In a floor robot's bin, dirty air passes down through a filter that lies on a flat frame. Design the filter; 200,000 a year for new machines. Distances are from the middle of the frame's front edge.

- Frame outside: 84 mm wide from the front edge back to 16.2, then narrowing straight to 53 mm at 68.5. Rear corners are about 10 mm in radius.
- Its opening: 76.8 mm wide from 3.6 to 15.7, then narrowing to 47.6 mm at 64.9. Bars cross it and leave 3,600 mm² open.
- A finger grip, 16 mm wide, stands on the frame up to 1.35 from the front edge.
- Flow: 2 L/s, with little suction to spare: the fan has about 400 Pa for the whole way from the floor to the exhaust.
- It must hold back hair and household dust, and stand being tapped clean.

With 3,600 mm² open, 2 L/s passes at 0.56 m/s. That is too fast for a dense felt: one that passes 0.25 m/s at 200 Pa, as filter bags do, would take about 450 Pa, more than the fan has. So the order must ask for an open nonwoven felt that passes at least 0.56 m/s at 100 Pa when clean. It takes dust and hair and leaves three quarters of the suction for the rest of the way. A pleated paper would catch finer dust but suffers when it is tapped out.

The felt is 1 mm thick and flat, so a steel-rule die cuts it from the roll. The outline follows the frame, 1.6 mm inside its edge: 80.8 mm wide in front, 50.6 mm at the rear and 65.3 mm long. It overlaps the opening by 2 mm all round for bonding, and its front edge starts just behind the grip.

Suction pulls the felt down on the frame and its bars, so it needs no stiffness of its own. The corners are rounded, 8.4 mm at the rear and 1.5 mm in front, which leaves no points to lift.

CAD program (CadQuery, mm):

```python
"""Filter. The origin is on the fan's axis, 42.5 behind the middle of the frame's front edge; +y points to the rear, and the felt lies on the frame at z = 0."""

import math
import cadquery as cq

WALL = 1.6
FAN_Y = 71
BIN_W = 88
BIN_WAIST = 45
BIN_REAR = 99
BIN_TAIL = 56
BIN_CORNER = 12
FILTER_Y = 28.5
FILTER_INSET = 2
FILTER_T = 1


def lean(height, draft):
    """How far a drafted face leans over that height."""
    return abs(height) * math.tan(math.radians(draft))


def filter_corners(inset):
    """The filter's outline about the fan's axis: it follows the bin's rear walls."""
    slant, d = math.degrees(math.atan2(BIN_W - BIN_TAIL, 2 * (BIN_REAR - BIN_WAIST))), FILTER_INSET + inset
    half = [
        (BIN_W / 2 - d, FILTER_Y + inset),
        (BIN_W / 2 - d, BIN_WAIST - lean(d, slant / 2)),
        (BIN_TAIL / 2 - lean(d, 45 - slant / 2), BIN_REAR - d),
    ]
    return [(side * x, y - FAN_Y) for side in (1, -1) for x, y in half[::side]]


felt = (
    cq.Workplane("XY")
    .polyline(filter_corners(WALL))
    .close()
    .extrude(FILTER_T)
    .edges("|Z and (not <Y)")
    .fillet(BIN_CORNER - FILTER_INSET - WALL)
    .edges("|Z and <Y")
    .fillet(1.5)
)

result = felt
```
